- Sits between a drone's atomizer motor and the spinning disc below it. It keeps spray off the motor and stops the downwash from striking the disc from above.
- Datum: the motor's lower face; depths are measured downward.
- Motor: 42 mm in diameter, with a wider collar from 21 mm above the face; two M3 threads 24 mm apart.
- A 5 mm shaft passes down the middle. Its 8 mm collar, at 11.5 mm depth, is already there when the shroud is fitted from below.
- Liquid leaves the motor's face through a 6.5 mm opening, 15 mm off the axis and at right angles to the line through the two threads, and must reach the disc freely.
- Disc: 72 mm in diameter, up to 16,000 rpm. Its teeth begin at 17 mm depth, and droplets leave its edge sideways.
- Pesticide, constant wetting; 40,000 a year.

The shape is a bell with a cup on its back, round everywhere except for its holes. It moulds in glass-filled nylon with one straight draw.

The bell starts as a 2.5 mm plate on the motor's face and widens to 78 mm across. Its lip ends at 16 mm depth, 1 mm above the disc's teeth. Air from above is led past the disc, while the edge where droplets leave stays open.

The cup reaches 20 mm up round the motor, 1 mm below the collar. Its bore starts at 42.2 mm and opens slightly, so it centres the shroud and covers the joint at the motor's foot.

Two 3.4 mm holes take the screws. The middle hole is 9 mm, which leaves 2 mm all round the shaft and lets its collar through with 0.5 mm all round. Two 7 mm holes lie opposite each other, 15 mm off the axis. One of them lines up with the liquid's opening, so nothing stands in the jet's way. All five are formed by pins in the mould.

The second 7 mm hole is there because the two screws also let the shroud go on half a turn out. With a single hole, the plate then shuts the liquid's opening completely. With two, either way round is right, and the spare hole ends on the motor's closed face.

The part in build123d (millimetres):

```python
"""Spray shroud. A cup round the motor's foot and a shroud over the disc.
The motor's lower face lies at z = -256, and z points up."""

from collections import namedtuple
from math import radians, tan
from build123d import *

SCAN_SCREWS = [(0, -12), (0, 12)]
SPRAY_HEAD_Z = -256
ADD = Mode.ADD
CUT = Mode.SUBTRACT
ASIDE = Mode.PRIVATE
X, Y, Z = Vector(1, 0, 0), Vector(0, 1, 0), Vector(0, 0, 1)
Bore = namedtuple("Bore", "at along d depth tap ream draft sink fine", defaults=(0, False, 0, 0, 0))  # tap: the thread's depth; sink: the countersink's diameter; fine: a fine pitch
PITCH = {3: 0.5, 4: 0.7, 5: 0.8, 6: 1, 8: 1.25, 10: 1.5}


def frame(origin, z, x=None):
    z = Vector(z).normalized()
    x = Vector(x) if x is not None else (Y if abs(z.X) > 0.9 else X)
    return Plane(Vector(origin), x - z * x.dot(z), z).location


def polygon(points, r=0):
    turning = sum(a[0] * b[1] - a[1] * b[0] for a, b in zip(points, points[1:] + points[:1]))
    with BuildSketch() as sketch:
        Polygon(*(points if turning > 0 else points[::-1]), align=None)
        if r:
            fillet(sketch.vertices(), r)
    return sketch.sketch


def spun(profile, mode=ADD, at=Location()):
    """Revolves (radius, height) points about z."""
    add(at * revolve(Plane.XZ * polygon(profile), Axis.Z, mode=ASIDE), mode=mode)


def bore_solid(hole, pointed=True):
    r = (hole.d - (hole.fine or PITCH[hole.d]) if hole.tap else hole.d) / 2
    mouth = [(hole.d / 2, 0), (hole.d / 2, hole.tap), (r, hole.tap)] if hole.tap else [(r, 0)]
    if hole.sink:
        mouth = [(hole.sink / 2, 0), (r, hole.sink / 2 - r)]
    profile = [(0, 0), *mouth, (r - hole.depth * tan(radians(hole.draft)), hole.depth), (0, hole.depth + pointed * r / tan(radians(59)))]
    return frame(hole.at, hole.along) * revolve(Plane.XZ * polygon(profile), Axis.Z, mode=ASIDE)


def core(holes):
    """Flat-bottomed holes that pins of the mould leave."""
    add([bore_solid(hole, False) for hole in holes], mode=CUT)


def down(points, z, d, depth, origin=(0, 0)):
    return [Bore((origin[0] + x, origin[1] + y, z), -Z, d, depth) for x, y in points]


SPRAY_FEEDS = [(-15, 0), (15, 0)]  # one meets the liquid's opening, whichever way round the shroud is screwed on
SPRAY_HEAD_HOLES = [*down(SCAN_SCREWS, SPRAY_HEAD_Z, 3.4, 2.5), *down([(0, 0)], SPRAY_HEAD_Z, 9, 2.5), *down(SPRAY_FEEDS, SPRAY_HEAD_Z, 7, 2.5)]
holes = True

z = SPRAY_HEAD_Z
with BuildPart() as part:
    spun([(0, z), (26, z), (39.1, z - 13), (39.2, z - 16), (37, z - 16), (36.8, z - 14), (25, z - 2.5), (0, z - 2.5)])
    spun([(21.1, z - 1), (23.6, z - 1), (23.3, z + 20), (21.4, z + 20)])
    if holes:
        core(SPRAY_HEAD_HOLES)

result = part.part
```
